In a bottle-centring fixture, plastic pins slide in the radial slots of a steel disc. Something under the disc has to keep each pin upright and stop it from being pulled out. That is this part.

- Slot width: 6.2 mm. The pin's axis travels between 22 and 40 mm from the fixture's centre, with four pins at 90°.
- A hub of 25 mm diameter stands at the centre, and the free height under the disc is 9 mm.
- The pin's neck ends up to 0.2 mm below the disc's underside, so that the pin still slides with this part screwed tight against the neck.
- An M3 screw comes down through the pin and reaches 3.8 mm beyond the neck's end. It must be held here.
- Sideways pushes of 20 N, 28 mm above the pin's shoulder, try to tip the pin. The shoulder has a radius of 6 mm.
- The fixture is wiped with damp cloths.
- Quantity: 80 a year.

The wider the shoe, the better it keeps the pin upright, so the hub sets its size. With the pin at its innermost 22 mm, a disc of 18 mm diameter reaches in to 13 mm, half a millimetre clear of the hub. It bears on 5.9 mm of metal on each side of the slot.

The thickness is 4 mm, so the screw's 3.8 mm are all in thread and nothing sticks out below. With the neck's 0.2 mm, at least 4.8 mm stay free beneath.

Tipping pulls on the screw with about 20 × 28 / 6 = 93 N, little for an M3 thread in steel. Stainless 304 stands the damp cloths without a coating. The blank is cut from sheet by laser and tumbled to take off the edges that would scrape the disc; the M3 thread is then finished in a jig.

CAD program (CadQuery, mm):

```python
"""Pin shoe. Keeps its pin upright under the guide disc."""

import cadquery as cq

PIN_SHOE = (18, 4)

result = (
    cq.Workplane("XY")
    .circle(PIN_SHOE[0] / 2)
    .circle(3 / 2)
    .extrude(-PIN_SHOE[1])
)
```
